The shelf that carries the staining chamber of a bench gel analyser is held by a wall on its left only, so its right edge rests on two posts; at 400 instruments a year that makes 800. Each post fills the 142 mm between the floor's upper face and the shelf's underside, and stands on the axis of a 3.4 mm hole in each of these 1.5 mm sheets, 8 mm from the shelf's edge and 16.5 mm from a side wall. If one post takes everything, it carries 60 N downward: a hand's 50 N on the chamber and about 10 N of equipment, in a bay where dilute acetic acid, alkaline buffer or water may drip on it.

A post 142 mm long under 60 N is lightly loaded, so I use plain 8 mm round bar in aluminium 6061-T6, cut to length, faced and tapped in the lathe. Buckling would need about π² x 70,000 x 201 / 142² = 6,900 N. The thread decides the diameter instead: round an M3 hole, 8 mm bar leaves a 2.5 mm wall and a flat ring for the sheet to sit on.

Both ends are drilled 10 mm deep and tapped for 8 mm. An M3 x 8 screw through 1.5 mm sheet enters 6.5 mm, so it clamps before it runs out of thread. The ends are alike, and the post can go in either way up. Aluminium will not rust where its cut ends are left bare in a damp bay.

The part in OpenSCAD (millimetres):

```openscad
// Pillar.

$fn = 96;

T = 1.5;
FOOT = 15;
FLOOR = FOOT + T;
LEDGE = 160;
ROD_D = 8;
LENGTH = LEDGE - T - FLOOR;
eps = 0.01;

module tapped_hole() {
    translate([0, 0, -eps]) {
        cylinder(d = 3, h = 8 + eps);
        cylinder(d = 2.5, h = 10 + eps);
    }
}

module tapped_ends(length) {
    tapped_hole();
    translate([0, 0, length]) mirror([0, 0, 1]) tapped_hole();
}

difference() {
    cylinder(d = ROD_D, h = LENGTH);
    tapped_ends(LENGTH);
}
```
